- Bottom deck of a six-rotor drone's hub. It joins the arms and carries batteries, legs and payload rails.
- Datum: hub centre, x fore and aft.
- Six arm brackets at 30° and every 60°: M3 screws 139 and 169 mm along each spoke, 21 mm to either side.
- Arms 35.6 mm wide fold down through the deck's level. At the end of travel their face stands 161 mm out, and the deck must stop it.
- Six battery holders at 0° and every 60°: M3-size holes at (153, ±47) and (110, ±36) along each spoke.
- Board posts on a 58 mm radius at the same angles, and leg nuts at (0, ±84), all for 4.2 mm holes.
- Rail hangers: 4.2 mm screws at (±100, ±57.7).
- Motor cables cross the deck along the arm spokes.
- Bond wires from the two front guards and the payload tool end in M3 ring terminals against the deck's underside, under the bracket screws at (169, 21) on the 150° and 210° spokes and (139, -21) on the 30° spoke.
- A landing leg brings 28 N m into each side bracket.
- The brackets are also screwed to an upper deck of the same sheet, 55 mm above this one.
- Outdoor use; 30 a year.

The deck is flat and full of openings, so I laser-cut it from 1.5 mm 7075-T6 and anodise it. Alone it could not take the leg's moment: in the 71 mm strip between two windows, 28 N m would give 28 000 / (71 × 1.5² / 6) = 1050 MPa, twice the alloy's yield. With the upper deck, 56.5 mm away between mid-planes, the moment becomes a pull of about 0.5 kN in the plane of this sheet, or 5 MPa in that strip. The strong alloy is there for the bending that remains close round the side brackets.

The outline joins six straight ends, 175 mm out. Each end has a slot 36.2 mm wide, which gives the arm 0.3 mm a side. The slot's inner edge at 161 mm is the fold's stop. The metal left beside it carries the bracket's outer screws, with only 1.3 mm between hole and slot.

A 92 mm hole in the centre and a 38 × 58 mm window under each battery take out weight where no part is fixed. Two small slots on each arm spoke, 102 mm out, take a cable tie for the motor leads. All holes come from the same cut, so brackets, batteries and legs share one datum.

Anodising insulates, and on an unbroken film the three bond wires would have no sure contact with the deck. So I have an 8 mm spot round each of their screws masked on the underside before the deck is anodised. On the two front spokes the mask is trimmed at the arm slot, whose edge is 2.9 mm from the screw's centre. Bare 7075 corrodes outdoors, so the spots are greased once the terminals are on.

CAD program (build123d, mm):

```python
"""Lower plate."""

import math
from build123d import *

ARM_AT = (150, 210, 270, 330, 30, 90)  # the first two are the front arms
BAY_AT = (0, 60, 120, 180, 240, 300)
PLATE_T = 1.5
FOLD_R = 165
FOLD_UP = 21
ROOT_W = 48
ROOT_GAP = 36
ROOT_OUT = 10
ROOT_SCREW_Y = 21
ROOT_SCREWS_LOW = (-26, 4)
STOP_X = -7  # the arm's underside, from its hinge pin
BAY_SCREW = (153, 47)
BAY_PEG = (110, 36)
BUS_POST_R = 58
TIE_R = 102
DIHEDRAL = 8
LEG_Y = 100
MOUNT_SCREWS = [(-16, 0), *((FOLD_R + x - LEG_Y, w) for x in ROOT_SCREWS_LOW for w in (-ROOT_SCREW_Y, ROOT_SCREW_Y))]
HANGER_X = 100
HANGER_SCREW = 57.7
M3_CLEAR = 3.4
CLINCH_D = 4.2
CUT = Mode.SUBTRACT
SIDES = (-1, 1)


def polar(r, angle, about=(0, 0)):
    return about[0] + r * math.cos(math.radians(angle)), about[1] + r * math.sin(math.radians(angle))


def spun(point, angle):
    return polar(point[1], angle + 90, polar(point[0], angle))


FOLD_STOP = (STOP_X + FOLD_UP * math.sin(math.radians(DIHEDRAL))) / math.cos(math.radians(DIHEDRAL))  # the lower plate's edge ends the fold


def outline(points, plane=Plane.XY, radius=0):
    area = sum(a[0] * b[1] - b[0] * a[1] for a, b in zip(points, [*points[1:], points[0]]))
    with BuildSketch(plane) as sketch:
        Polygon(*(points if area > 0 else points[::-1]), align=None)
        if radius:
            fillet(sketch.vertices(), radius)
    return sketch.sketch


half, gap = ROOT_W / 2 + 2, ROOT_GAP / 2 + 0.1
lobe = [(FOLD_R + ROOT_OUT, -half), (FOLD_R + ROOT_OUT, half)]
with BuildPart() as plate:
    with BuildSketch():
        add(outline([spun(p, a) for a in sorted(ARM_AT) for p in lobe], radius=4))
        for a in ARM_AT:
            with Locations(Rot(0, 0, a)):
                with Locations((FOLD_R + FOLD_STOP, 0)):
                    Rectangle(30, 2 * gap, align=(Align.MIN, Align.CENTER), mode=CUT)
                with Locations(*[(FOLD_R + x, s * ROOT_SCREW_Y) for x in ROOT_SCREWS_LOW for s in SIDES]):
                    Circle(1.6, mode=CUT)  # three of them hold bond wires: mask 8 mm round these on the underside before anodising
                with Locations((TIE_R, -5), (TIE_R, 5)):
                    SlotOverall(5, 2.4, mode=CUT)  # for a cable tie
        for a in BAY_AT:
            with Locations(Rot(0, 0, a)):
                with Locations((134, 0)):
                    RectangleRounded(38, 58, 8, mode=CUT)
                with Locations(*[(x, s * y) for x, y in (BAY_SCREW, BAY_PEG) for s in SIDES]):
                    Circle(M3_CLEAR / 2, mode=CUT)
                with Locations((BUS_POST_R, 0)):
                    Circle(CLINCH_D / 2, mode=CUT)
        with Locations(*[(0, s * (LEG_Y + MOUNT_SCREWS[0][0])) for s in SIDES]):
            Circle(CLINCH_D / 2, mode=CUT)
        with GridLocations(2 * HANGER_X, 2 * HANGER_SCREW, 2, 2):
            Circle(2.25, mode=CUT)
        Circle(46, mode=CUT)
    extrude(amount=PLATE_T)

result = plate.part
```
